Cutting blade for a robotic mower, 90,000 a year plus spares.

Three blades hang under a disc that turns at 2,500 rpm. Each swings freely on a 6 mm shoulder, 88 mm from the disc's axis, with 1.4 mm of height between the screw's head and the disc. The disc's rim is at 97 mm radius, and the blades must cut a circle of 221 mm. Centrifugal force alone holds them out. On a stone or root they must swing back, and they may turn right round under the disc. The screw's head is 11 mm across. They work in wet grass and sand, and the owner changes them with a hex key. We'd like more than one cutting edge per blade.

A thin, light blade gives way easily and costs little to replace. This one is 35 × 18 × 0.6 mm. In the 1.4 mm gap that leaves 0.8 mm of play, so grit doesn't jam it.

The hole is 6.4 mm for the 6 mm shoulder and lies off centre. The outer end reaches 22.1 mm from it, which puts the corners on the 221 mm circle and 13 mm of blade beyond the disc's rim.

At 2,500 rpm its 2.5 g pull with about 16 N. Across the hole 6 mm² of steel remain, so the stress is under 3 MPa, and wear sets the life.

Both long edges are ground at 20°; turned over, the blade offers the second one. 420 stainless hardens to hold an edge and resists wet grass. Blanking suits the flat shape at this number, with hardening and grinding after it.

The model, in build123d:

```python
"""Blade."""

import math
from functools import cache
from build123d import *

CUT = Mode.SUBTRACT
CUT_D = 221
BLADE = (35, 18)
BLADE_T = 0.6
PIVOT_R = 88
PIVOT_D = 6


def rounded(corners, grow=0):
    """The outline through corners (x, y, radius), anticlockwise, grown all round."""
    points, edges, ends = [Vector(c[0], c[1]) for c in corners], [], []
    for k, corner in enumerate(corners):
        a, b = (points[k] - points[k - 1]).normalized(), (points[(k + 1) % len(points)] - points[k]).normalized()
        turn = math.atan2(a.cross(b).Z, a.dot(b))
        out = (Vector(a.Y, -a.X) + Vector(b.Y, -b.X)).normalized()
        tip = points[k] + out * (grow / math.cos(turn / 2))
        r = max(corner[2] + math.copysign(1, turn) * grow, 0.3) if corner[2:] else 0
        leg = r * abs(math.tan(turn / 2))
        ends.append((tip - a * leg, tip - out * math.copysign(r / math.cos(turn / 2) - r, turn), tip + b * leg, r))
    for (a, middle, b, r), following in zip(ends, ends[1:] + ends[:1]):
        edges += [Edge.make_three_point_arc(a, middle, b)] if r else []
        edges.append(Edge.make_line(b, following[0]))
    return Face(Wire(edges))


def shrink(z0, z1, draft):
    return abs(z1 - z0) * math.tan(math.radians(draft))


def prism(corners, z0, z1, draft=0, grow=0, on=Plane.XY):
    """An outline drawn from z0, where it has its size, to z1 with draft."""
    start = on * (Pos(0, 0, z0) * rounded(corners, grow))
    if not draft:
        return Solid.extrude(start, on.z_dir * (z1 - z0))
    return Solid.make_loft([start.outer_wire(), (on * (Pos(0, 0, z1) * rounded(corners, grow - shrink(z0, z1, draft)))).outer_wire()], ruled=True)


def block(corners, z0, z1, draft=0, grow=0, mode=Mode.ADD, on=Plane.XY):
    add(prism(corners, z0, z1, draft, grow, on), mode=mode)


def peg(d, z0, z1, draft=0, x=0, y=0, on=Plane.XY):
    base = on * (Pos(x, y, z0) * Rot(180 * (z1 < z0), 0, 0))
    if not draft:
        return Solid.make_cylinder(d / 2, abs(z1 - z0), Plane(base))
    return Solid.make_cone(d / 2, d / 2 - shrink(z0, z1, draft), abs(z1 - z0), Plane(base))


def bosses(d, z0, z1, draft=0, at=((0, 0),), mode=Mode.ADD, on=Plane.XY):
    add([peg(d, z0, z1, draft, *p[:2], on) for p in at], mode=mode)


def holes(d, z0, z1, draft=0, at=((0, 0),), on=Plane.XY):
    bosses(d, z0, z1, draft, at, CUT, on)


BLADE_TIP = math.sqrt((CUT_D / 2) ** 2 - (BLADE[1] / 2) ** 2) - PIVOT_R
BLADE_BEVEL, BLADE_HOLE = 20, PIVOT_D + 0.4


@cache
def make_blade():
    """Both long edges are ground; its origin is the pivot."""
    (length, width), run = BLADE, BLADE_T / math.tan(math.radians(BLADE_BEVEL))
    with BuildPart() as blade:
        block([(-width / 2, 0), (width / 2, 0), (width / 2 - run, BLADE_T), (run - width / 2, BLADE_T)], BLADE_TIP - length, BLADE_TIP, on=Plane.YZ)
        holes(BLADE_HOLE, 0, BLADE_T)
    return blade.part


result = make_blade()
```
